A still plate is wanted between a pump's turning iron barrel and its end cover, to time the flow into and out of nine 17 mm cylinders. The barrel's ports lie on a 35 mm radius, 16° long between end centres and 6.5 wide, inside a sealing land from 29.5 to 40.5 mm radius; pads reach out to 48. The cover has, on the same radius, a 140° inlet and opposite it five 12° outlets at 32° pitch, all 7 wide. A 47 mm bearing cup stands 3 mm out of the cover, and a 4 mm pin stands 4 mm out at 43.5 mm radius, midway between inlet and outlets; seen from the barrel with the pin on top, the inlet is on the right. The barrel turns at 2,600 rpm one way only, clockwise in that view, at 250 bar, and presses with about 26 kN. The yearly need is 8,000.

The barrel's iron face rubs here, so the plate is the softer partner: CuAl10, parted from tube, faced, milled and lapped on both sides. At 5 mm it covers the 4 mm pin with 1 mm to spare, and it can be solid bronze.

The openings follow the cover's, but are 6.5 mm wide so that they stay inside its 7 mm mouths. The bridges between the outlets are 5.7 mm wide.

The barrel's side is flat out to 96 mm, so that the pads can run on it. On the cover's side only the ring from 29.5 to 40.5 mm stands up, by 0.5 mm. This limits the area on which leaking oil can lift the plate off the cover.

A notch 12° long, 1.6 wide and 0.8 deep leads into the inlet and into the first outlet, so each cylinder changes pressure gradually. The 47.2 mm bore centres on the bearing cup, and a 4.2 mm hole takes the pin.

The part in OpenSCAD (millimetres):

```openscad
// Valve plate. The barrel's side is at z = 0, the cover's side on top.
// Angles run the way the barrel turns, from midway between the inlet's end and the first outlet.

$fn = 192;

PITCH_R = 35;
LAND_W = 11;
KIDNEY_W = 6.5;
PLATE_D = 96;
PLATE_T = 5;
PLATE_BORE = 47.2;
PLATE_RELIEF = 0.5;
LAND = [PITCH_R - LAND_W / 2, PITCH_R + LAND_W / 2];  // on barrel and plate: so narrow that the oil between them doesn't lift them
KIDNEY_ARC = 140;
OUTLETS = 5;
OUTLET_ARC = 12;
NOTCH = [1.587, 0.8, 12];  // width, depth, degrees
OUTLET_ANGLES = [for (k = [0 : OUTLETS - 1])
    (k - floor(OUTLETS / 2)) * (KIDNEY_ARC - OUTLET_ARC) / (OUTLETS - 1)];  // from the middle of the pressure side
DOWEL_R = 43.5;
DOWEL_HOLE_D = 4.2;
eps = 0.01;

function polar(r, a) = [r * cos(a), r * sin(a)];

// A slot on the pistons' pitch circle.
module kidney(middle, arc, width) {
    start = middle - arc / 2;
    end = middle + arc / 2;
    steps = ceil(arc / 2);
    polygon([
        for (i = [1 : steps - 1]) polar(PITCH_R + width / 2, start + arc * i / steps),
        for (t = [0 : 5 : 180]) polar(PITCH_R, end) + polar(width / 2, end + t),
        for (i = [1 : steps - 1]) polar(PITCH_R - width / 2, end - arc * i / steps),
        for (t = [180 : 5 : 360]) polar(PITCH_R, start) + polar(width / 2, start + t)
    ]);
}

OPENINGS = [[270, KIDNEY_ARC], for (angle = OUTLET_ANGLES) [90 + angle, OUTLET_ARC]];
NOTCHES = [for (angle = [90, 270]) [angle - (KIDNEY_ARC + NOTCH[2]) / 2, NOTCH[2]]];

module plate() {
    difference() {
        union() {
            cylinder(d = PLATE_D, h = PLATE_T - PLATE_RELIEF);
            linear_extrude(PLATE_T)
                difference() {
                    circle(LAND[1]);
                    circle(LAND[0]);
                }
        }
        translate([0, 0, -eps])
            cylinder(d = PLATE_BORE, h = PLATE_T + 2 * eps);
        translate([-DOWEL_R, 0, -eps])
            cylinder(d = DOWEL_HOLE_D, h = PLATE_T + 2 * eps);
        translate([0, 0, -eps])
            linear_extrude(PLATE_T + 2 * eps)
                for (o = OPENINGS) kidney(o[0], o[1], KIDNEY_W);
        translate([0, 0, -eps])
            linear_extrude(NOTCH[1] + eps)
                for (n = NOTCHES) kidney(n[0], n[1], NOTCH[0]);
    }
}

plate();
```
